People lift an underwater thruster of up to 1.1 kg by its cable. Inside the housing, something has to grip the cable's end so that the soldered joints feel no pull.

- The cable has a polyurethane jacket of 8 mm diameter and is already threaded into its well when this piece goes on. Its cores are soldered only afterwards.
- Measured from the cable's axis, the well's floor is 5.3 mm below and its side walls 6 mm to each side. It is open above, with 11 mm free below the solder joints.
- Along the cable, 5.4 mm of jacket lies between the well's outer wall and the jacket's cut end. Beyond the lower half of that end, only 0.6 mm is free.
- Polyurethane resin then fills the well.
- The jacket must not be cut through.
- 1,000 a year are needed.

Since the cable is already in place, with only 0.6 mm free beyond the jacket's end, a closed ring of wire cannot go on. A staple can: it is pushed over the jacket from the open side.

It is 1.5 mm stainless 316 wire with one half turn at 4.15 mm centreline radius. The legs stand 6.8 mm apart inside, against an 8 mm jacket, so the wire sinks 0.6 mm into each side. Round wire dents the polyurethane without cutting it.

The legs run 5.3 mm past the cable's axis and stop on the well's floor, which sets the depth without a gauge. Outside it measures 9.8 mm, so resin can flow past both legs in the 12 mm well. Once that has set, a pull on the jacket goes through the wire into the resin and the well's wall. The holding force is still to be tested.

Bending wire needs no special tool, and tumbling takes the burrs off the cut ends.

CAD program (CadQuery, mm):

```python
"""Cable clip. A staple that is pushed over the jacket; the cable runs along x through its origin, and z points down to the well's floor."""

import cadquery as cq

PORT_AT = 89.5
SUMP_FLOOR_AT = 94.8
GRIP_WIRE, GRIP_BITE = 1.5, 0.6  # the clip's wire, and how far it sinks into the jacket
CABLE_D = 8
GRIP_R = (CABLE_D + GRIP_WIRE) / 2 - GRIP_BITE
GRIP_LEG_L = SUMP_FLOOR_AT - PORT_AT

wire = (
    cq.Workplane("YZ")
    .moveTo(-GRIP_R, GRIP_LEG_L)
    .lineTo(-GRIP_R, 0)
    .threePointArc((0, -GRIP_R), (GRIP_R, 0))
    .lineTo(GRIP_R, GRIP_LEG_L)
)

clip = (
    cq.Workplane("XY", origin=(0, -GRIP_R, GRIP_LEG_L))
    .circle(GRIP_WIRE / 2)
    .sweep(wire)
)

result = clip
```
